Below the heater of a magnetic hotplate stirrer, a tray holds the insulation and keeps heat from the plastic housing. Datum: plate centre, z = 0 at the tray's underside.

- Fibre pad: 136 mm square, corners R10, 8 mm thick, lying flat. A pressure plate above it reaches z = 10.9; shield the edges of both.
- 4 mm studs at (±52, ±52), with 7 mm ceramic beads above and below the tray, and at (0, 52), where two M4 nuts earth it. The studs move outward as the plate heats.
- Sensors at (44, 0) and (42, 15), whose plugs need 8.5 mm holes.
- Ceramic bush at (-58, 0): its 20 x 11 mm neck, long side along y, passes through; its 26 x 11 mm head stands on the floor.
- Hot plate, 380 °C: underside at z = 15.45, skirt 148.8 mm wide inside there and 155 mm at z = 1.
- Magnets turn 3.5 mm below at 1,500 rpm.
- 20,000 a year.

Bright 304 stainless suits this place: it radiates little heat downward, bears the temperature, and does not pull on the magnets turning 3.5 mm below. At 0.6 mm the sheet is thin, which limits the drag of eddy currents.

The tray is drawn in one stroke, 145 mm square and 11 mm high. That height just covers the edges of pad and pressure plate, and leaves 4.4 mm between the rim and the hot plate. The skirt clears the rim by 2.9 mm. The bottom edge has a 3.6 mm outside radius, six times the sheet, so it draws without tearing; the floor inside is still flat over 137.8 mm, and the 136 mm pad lies down fully.

The holes are pierced after drawing, which would otherwise distort them. Those for the studs are 5.2 mm, giving 0.6 mm of play all round for the plate's growth while the 7 mm beads still bear on the sheet. The bush's neck has a 21 x 12 mm slot, and its head rests on the slot's ends.

The model, in CadQuery:

```python
"""Tray."""

import cadquery as cq

POST = 52
POSTS = [(sx * POST, sy * POST) for sx in (-1, 1) for sy in (-1, 1)]
EARTH = (0, POST)
SENSORS = [(44, 0), (42, 15)]
TERMINAL = (-58, 0)
STUDS = [*POSTS, EARTH]
STUD_HOLE = 5.2
SHEET_T = 0.6
TRAY_W, TRAY_R, TRAY_H, TRAY_EDGE_R = 145, 16, 11, 3.6
BUSH_NECK = (20, 11)
SENSOR_HOLE = 8.5


def pan(inset, height):
    """The tray's outside, or the room inset within it."""
    return (
        cq.Workplane("XY", origin=(0, 0, inset))
        .rect(TRAY_W - 2 * inset, TRAY_W - 2 * inset)
        .extrude(height - inset)
        .edges("|Z")
        .fillet(TRAY_R - inset)
        .faces("<Z")
        .edges()
        .fillet(TRAY_EDGE_R - inset)
    )


openings = (
    cq.Workplane("XY")
    .pushPoints(STUDS)
    .circle(STUD_HOLE / 2)
    .pushPoints(SENSORS)
    .circle(SENSOR_HOLE / 2)
    .pushPoints([TERMINAL])
    .slot2D(*[v + 1 for v in BUSH_NECK], angle=90)
    .extrude(SHEET_T)
)

result = pan(0, TRAY_H).cut(pan(SHEET_T, TRAY_H)).cut(openings)
```
